- Last gear of a turning drive, 5:1 from an 11-tooth pinion: module 1, 20°, profile shift +0.4, centres 33 mm apart.
- Torque 28 N m in a jam, both directions; little backlash allowed.
- z is height above the machine plate. Pinion teeth: z 23 to 36.
- Shaft: 20.007 mm, key 6 wide and 14 long centred at z 35, standing 2.5 proud. The shaft is 19.9 mm below the seat.
- Above: bearing's inner ring, about 24 mm across, face at z 44.
- Below: 0.5 shim at z 25.5 to 26, then a 20 mm circlip.
- A bevel wheel turns underneath, its top at z 23.
- The gear is pushed up into mesh from below.
- Runs in oil; 120 a year.

Centres of 33 mm and a ratio of 5:1 give 55 teeth. The pinion's shift of +0.4 is balanced by -0.4 here, which keeps the centres and makes the gear 56.2 mm across.

At 28 N m the teeth carry 28/0.0275 = 1020 N. The gear is therefore hobbed from 16MnCr5, 12 mm wide, case-hardened, ground in the bore and lapped with its pinion.

The bore is 19.97 mm for a 20.007 mm shaft. This press fit takes up the play that the key alone would leave. The hub is 18 mm long and ends in a 24 mm nose, so that it touches only the bearing's inner ring.

A recess in the underside, 31 mm across and 2 mm deep, takes the shim and circlip within the gear's own width. Otherwise the circlip would hang toward the bevel wheel, only 1 mm below the gear. The teeth are bevelled at their upper ends, which enter the mesh first.

CAD program (CadQuery, mm):

```python
"""Output gear."""

import math
import cadquery as cq

KEYS = {3: (10, 1.8, 1.4), 6: (14, 3.5, 2.8)}  # DIN 6885 by width: length, depth in the shaft, depth in the hub
BEARINGS = {"688": (8, 16, 5), "698": (8, 19, 6), "608": (8, 22, 7), "3000": (10, 26, 12), "6903": (17, 30, 7), "6804": (20, 32, 7), "61812": (60, 78, 10)}
LEAD = 0.5  # lead-in of seats and shaft ends
OUTPUT_MODULE = 1
OUTPUT_TEETH = 55
OUTPUT_SHIFT = 0.4
OUTPUT_BACKLASH = 0.025
JOINT_Z = 44
GEAR_Z, GEAR_W, GEAR_HUB_D, GEAR_RECESS, GEAR_NOSE, GEAR_FILLET = 24, 12, 30, (31, 2), (24, 1), 0.8
GEAR_HUB_Z = GEAR_Z + GEAR_RECESS[1]
GEAR_FIT_D = 19.97


def polar(radius, angle):
    return radius * math.cos(math.radians(angle)), radius * math.sin(math.radians(angle))


def revolved(*points):
    """A round piece, from (diameter, z) points."""
    return cq.Workplane("XZ").polyline([(d / 2, z) for d, z in points]).close().revolve(360, (0, 0, 0), (0, 1, 0))


def tip_d(module, teeth, shift=0):
    return module * (teeth + 2 + 2 * shift)


def gear_outline(z, module, teeth, shift, backlash):
    """Involute teeth of 20 degrees with round roots, one tooth on +x."""
    pressure, tip = math.radians(20), tip_d(module, teeth, shift) / 2
    base, root = module * teeth / 2 * math.cos(pressure), tip - 2.25 * module
    foot = max(base, root + 0.4 * module)
    involute = lambda a: math.degrees(math.tan(a) - a)
    half = math.degrees((math.pi / 2 + 2 * shift * math.tan(pressure) - backlash / module) / teeth) + involute(pressure)
    flank = [(r, half - involute(math.acos(min(1, base / r)))) for r in (foot + (tip - foot) * (k / 4) ** 1.5 for k in range(5))]
    heel = min(flank[0][1] + math.degrees(0.38 * module / root), 170 / teeth)
    bend = (root + 0.13 * module, flank[0][1] + math.degrees(0.12 * module / root))
    outline = cq.Workplane("XY", origin=(0, 0, z)).moveTo(*polar(root, -heel))
    for k in range(teeth):
        turn = 360 * k / teeth
        rising = [polar(r, turn - a) for r, a in flank]
        falling = [polar(r, turn + a) for r, a in reversed(flank)]
        outline = (
            outline.threePointArc(polar(bend[0], turn - bend[1]), rising[0])
            .spline(rising[1:], includeCurrent=True)
            .threePointArc(polar(tip, turn), falling[0])
            .spline(falling[1:], includeCurrent=True)
            .threePointArc(polar(bend[0], turn + bend[1]), polar(root, turn + heel))
            .threePointArc(polar(root, turn + 180 / teeth), polar(root, turn + 360 / teeth - heel))
        )
    return outline.close()


GEAR_BORE, GEAR_TIP_D, GEAR_TOP = BEARINGS["6804"][0], tip_d(OUTPUT_MODULE, OUTPUT_TEETH, -OUTPUT_SHIFT), GEAR_Z + GEAR_W

nose_d, nose_z = GEAR_NOSE[0], JOINT_Z - GEAR_NOSE[1]
gear = gear_outline(GEAR_Z, OUTPUT_MODULE, OUTPUT_TEETH, -OUTPUT_SHIFT, OUTPUT_BACKLASH).extrude(GEAR_W)
gear = gear.cut(revolved((GEAR_TIP_D - 2 * LEAD, GEAR_TOP), (GEAR_TIP_D + 2 * LEAD, GEAR_TOP), (GEAR_TIP_D + 2 * LEAD, GEAR_TOP - 2 * LEAD)))  # leads the teeth into mesh
gear = gear.union(revolved((0, GEAR_TOP), (GEAR_HUB_D, GEAR_TOP), (GEAR_HUB_D, nose_z), (nose_d, nose_z), (nose_d, JOINT_Z), (0, JOINT_Z)))
roots = [(GEAR_HUB_D / 2, GEAR_TOP), (nose_d / 2, nose_z)]
gear = (
    gear.edges("%CIRCLE")
    .filter(lambda e: any(math.dist((e.radius(), e.Center().z), root) < 0.01 for root in roots))
    .fillet(GEAR_FILLET)
)
# keeps the circlip clear of the bevel wheel
gear = gear.cut(cq.Workplane("XY", origin=(0, 0, GEAR_Z)).circle(GEAR_RECESS[0] / 2).extrude(GEAR_RECESS[1]))
# the bore with its lead-in
gear = gear.cut(revolved((0, GEAR_HUB_Z), (GEAR_FIT_D, GEAR_HUB_Z), (GEAR_FIT_D, JOINT_Z - LEAD), (GEAR_FIT_D + 2 * LEAD, JOINT_Z), (0, JOINT_Z)))
# the hub keyway
gear = gear.cut(cq.Workplane("XY").box(GEAR_BORE / 2 + KEYS[6][2], 6, JOINT_Z, centered=(False, True, False)))

result = gear
```
